We need the lower clamping plate of an electrolyser stack, 200 a year; the host also carries the stack by it. Datum: stack axis, x right, y back, mm.

The cell pack above is 85 square, behind 0.5 of insulating film. Twelve spring-loaded rods press from below, up to 2.6 kN each, through a steel seat plate 1 thick and a laminate sheet 0.8 thick, at (±35.5, ±14), (±14, ±35.5) and (±33.5, ±33.5). They run in plastic sleeves of 7 outside diameter, which pass through this plate and enter by its upper face during assembly. Live metal lies on top of the film, right up to the edges of its 7.4 holes for the sleeves: keep about 2 of surface path from there, through the film's holes and along its underside, to this plate's bare metal.

With hydrogen at proof pressure, bending across the middle is about 160 N m. The plate may bow 0.05 over the 71 between rods, so that contact in the cells stays even.

The host's four pillars take M5 screws at (±20, ±20) underneath, and an M5 earth screw goes in at the centre. It stays dry, up to 75 °C. Keep it light.

Stiffness decides the thickness. Treated as a beam 80 mm wide, allowing for the middle hole, an 18 mm aluminium plate bows 160,000 × 71² / (8 × 69,000 × 38,900) = 0.038 mm. At 16 mm it would bow 0.054, over the limit. Stress is low: 160,000 / (80 × 18² / 6) = 37 MPa.

Nothing wets the plate, so aluminium 6061-T6 serves, at a third of steel's weight. It is milled from flat bar and anodised, with the threads plugged so that the earth screw makes contact.

The outline matches the pack's 85 mm square, with R4 corners. Twelve 7.4 mm holes pass the sleeves. Their upper mouths are countersunk 1.5 mm, which leads the sleeves in and moves bare metal back from the film's holes.

Underneath are five M5 holes, drilled 14 mm and tapped 12 to the tap's tip. They leave 4 mm of metal above.

The part in CadQuery (millimetres):

```python
"""Bottom end plate. The host holds the stack by it. A screw through the seat plate earths it, by way of springs, rods and top end plate."""

import cadquery as cq

SIDE = 85
CORNER_R = 4  # end plates, and the sheets under them
BOTTOM_PLATE_T = 18
EDGE_BREAK = 0.2
ROD_OUT, ROD_ASIDE = 35.5, 14  # two along each side
ROD_CORNER = 33.5  # two on each diagonal
SLEEVE_HOLE = 7.4
SOCKET_LEAD = 1.5  # leads a sleeve in, and leaves 2 of creepage over the insulator
SCREW_D = 5
SCREW_PITCH = 0.8
SCREW_TAPPED, SCREW_DRILLED = 12, 14  # to the tap's tip, which leaves 10 of full thread
MOUNT_PITCH = 40  # four holes underneath, for the host's pillars
QUADRANTS = ((1, 1), (-1, 1), (-1, -1), (1, -1))


def around(x, y):
    """The point in each quadrant."""
    return [(i * x, j * y) for i, j in QUADRANTS]


RODS = [*around(ROD_OUT, ROD_ASIDE), *around(ROD_ASIDE, ROD_OUT), *around(ROD_CORNER, ROD_CORNER)]
MOUNTS = around(MOUNT_PITCH / 2, MOUNT_PITCH / 2)
UNDERSIDE_HOLES = [*MOUNTS, (0, 0)]  # the middle one takes the screw that earths the bottom end plate


def tapped_hole(d, core, tapped, drilled):
    """The room of a blind thread with a broken mouth, from z = 0 up."""
    return (
        cq.Workplane("XZ")
        .polyline([
            (0, 0),
            (d / 2 + EDGE_BREAK, 0),
            (d / 2, EDGE_BREAK),
            (d / 2, tapped),
            (core / 2, tapped),
            (core / 2, drilled),
            (0, drilled),
        ])
        .close()
        .revolve(360, (0, 0), (0, 1))
    )


def screw_hole():
    return tapped_hole(SCREW_D, SCREW_D - SCREW_PITCH, SCREW_TAPPED, SCREW_DRILLED)


hole = screw_hole().val()
plate = (
    cq.Workplane("XY")
    .box(SIDE, SIDE, BOTTOM_PLATE_T, centered=(True, True, False))
    .edges("|Z").fillet(CORNER_R)
    .faces(">Z").edges().chamfer(EDGE_BREAK)
    .faces(">Z").workplane(origin=(0, 0, 0))
    .pushPoints(RODS)
    .cskHole(SLEEVE_HOLE, SLEEVE_HOLE + 2 * SOCKET_LEAD, 90)  # lead-ins for the sleeves
    .faces("<Z").edges().chamfer(EDGE_BREAK)
)
screw_holes = cq.Workplane("XY").pushPoints(UNDERSIDE_HOLES).eachpoint(lambda place: hole.moved(place))

result = plate.cut(screw_holes)
```
